A micro servo stands shaft up in an open box, whose walls keep it from tilting, and pans a 145 g camera; this piece must hold it down, even when somebody lifts the whole rover by the camera and pulls with 5 N. Taking the shaft axis at the top of the servo's tabs as datum (mm, x forward, y left), the case is 11.8 × 22.5, centred at y −5.35 and 4.3 high, its gear bosses rise to z 8.3 (11.7 round on the axis, 5 wide to y −8.8), and the tabs have 2 mm screw holes at y −19 and 8.3, driven from below. The box's floor is at z −18.4 with 2.3 mm holes at x −8.8, y −9.1 and −1.6, reached through a 13.4 wide opening behind x −6.1; parts on the turning head pass at z 10.5, except a 7 mm hub on the axis at z 8.9, and the yearly need is 50.

The pull has to go from the tabs to the box's floor, so the cap carries a strap down behind the servo. The strap is 13 mm wide and 1.6 thick: 5 N over 21 mm² is 0.24 MPa. Its 6.9 mm offset from the shaft adds about 5 × 6.9 / 5.5 = 6 MPa in bending, still low across printed layers.

It ends in a foot 6 mm high at its tip, with a 45° back. Two 2 mm screws come up through the floor into 1.6 mm pilots. Two more come up through the tabs, so servo and cap go in as one unit.

The cap is 9 mm high, which leaves 1.5 mm under the turning parts outside the hub. Its 1.5 mm roof is open around the gear bosses with 0.2 mm of air.

It is PLA, printed roof down with the strap rising. Seat and foot must both touch, so the layers are 0.2 mm: 9.0 and 27.4 mm from the bed are both whole numbers of layers.

CAD program (OpenSCAD, mm):

```openscad
// Servo lid. Cap over the pan servo's gears, with a strap that draws the servo's tabs down onto the box. Origin: on the pan axis, at the face that sits on the tabs.

$fn = 96;
eps = 0.01;

PLAY = 0.2;  // a side, between a print and what slides into it
LEAD_IN = 0.4;
SMALL_PILOT = 1.6;
NOSE_Z = 22.4;
NOSE_FLOOR = 2;
BOX_EDGE = 0.6;
LID_L = 15.4;
LID_H = 9;
LID_ROOF = 1.5;
// the lid reaches down through the box's rear wall, and is screwed to its floor
STRAP_W = 13;
FOOT_X = -11.5;
FOOT_H = 6;
FOOT_SCREW_X = -8.8;
FOOT_SCREW_SPAN = 7.5;
MICRO_L = 22.5;
MICRO_W = 11.8;
MICRO_MID = MICRO_W / 2 - MICRO_L / 2;
MICRO_TAB_L = 31.9;
MICRO_TAB_T = 2.5;
MICRO_TAB_Z = 15.9;
MICRO_HOLES = 27.3;
MICRO_IDLER_D = 5;
MICRO_IDLER_Y = -6.3;
MICRO_Z = NOSE_Z + NOSE_FLOOR;
LID_Z = MICRO_Z + MICRO_TAB_Z + MICRO_TAB_T;
LID_SCREW_YS = [MICRO_MID - MICRO_HOLES / 2, MICRO_MID + MICRO_HOLES / 2];
FOOT_SCREW_YS = [MICRO_MID - FOOT_SCREW_SPAN / 2, MICRO_MID + FOOT_SCREW_SPAN / 2];

wall = -MICRO_W / 2 - PLAY;
floor = MICRO_Z - LID_Z;

module micro_pocket() {
    translate([0, MICRO_MID])
        square([MICRO_W + 2 * PLAY, MICRO_L + 2 * PLAY], center = true);
}

// block with rounded corners and a chamfered top
module block() {
    x = LID_L / 2 - BOX_EDGE;
    y = (MICRO_TAB_L + PLAY) / 2 - BOX_EDGE;
    translate([0, MICRO_MID, 0])
        hull()
            for (sx = [-1, 1], sy = [-1, 1])
                translate([sx * x, sy * y, 0]) {
                    cylinder(r = BOX_EDGE, h = LID_H - LEAD_IN);
                    translate([0, 0, LID_H - LEAD_IN])
                        cylinder(r1 = BOX_EDGE, r2 = BOX_EDGE - LEAD_IN, h = LEAD_IN);
                }
}

module cap() {
    difference() {
        block();
        translate([0, 0, -eps])
            linear_extrude(LID_H - LID_ROOF + eps)
                micro_pocket();
        // opening for the gear bosses
        translate([0, 0, -eps])
            linear_extrude(LID_H + 2 * eps) {
                circle(MICRO_W / 2 + PLAY - 0.05);
                hull()
                    for (y = [0, MICRO_IDLER_Y])
                        translate([0, y])
                            circle(MICRO_IDLER_D / 2 + PLAY);
            }
        // pilots for the servo's two screws, from below
        for (y = LID_SCREW_YS)
            translate([0, y, -eps])
                cylinder(d = SMALL_PILOT, h = LID_H - LID_ROOF - 1 + eps);
    }
}

module strap() {
    difference() {
        translate([0, MICRO_MID, 0])
            rotate([90, 0, 0])
                linear_extrude(STRAP_W, center = true)
                    polygon([
                        [wall, eps],  // runs into the cap's wall
                        [-LID_L / 2, eps],
                        [-LID_L / 2, floor + FOOT_H - FOOT_X - LID_L / 2],
                        [FOOT_X, floor + FOOT_H],
                        [FOOT_X, floor],
                        [wall, floor]
                    ]);
        for (y = FOOT_SCREW_YS)
            translate([FOOT_SCREW_X, y, floor - eps])
                cylinder(d = SMALL_PILOT, h = FOOT_H + eps);
    }
}

union() {
    cap();
    strap();
}
```
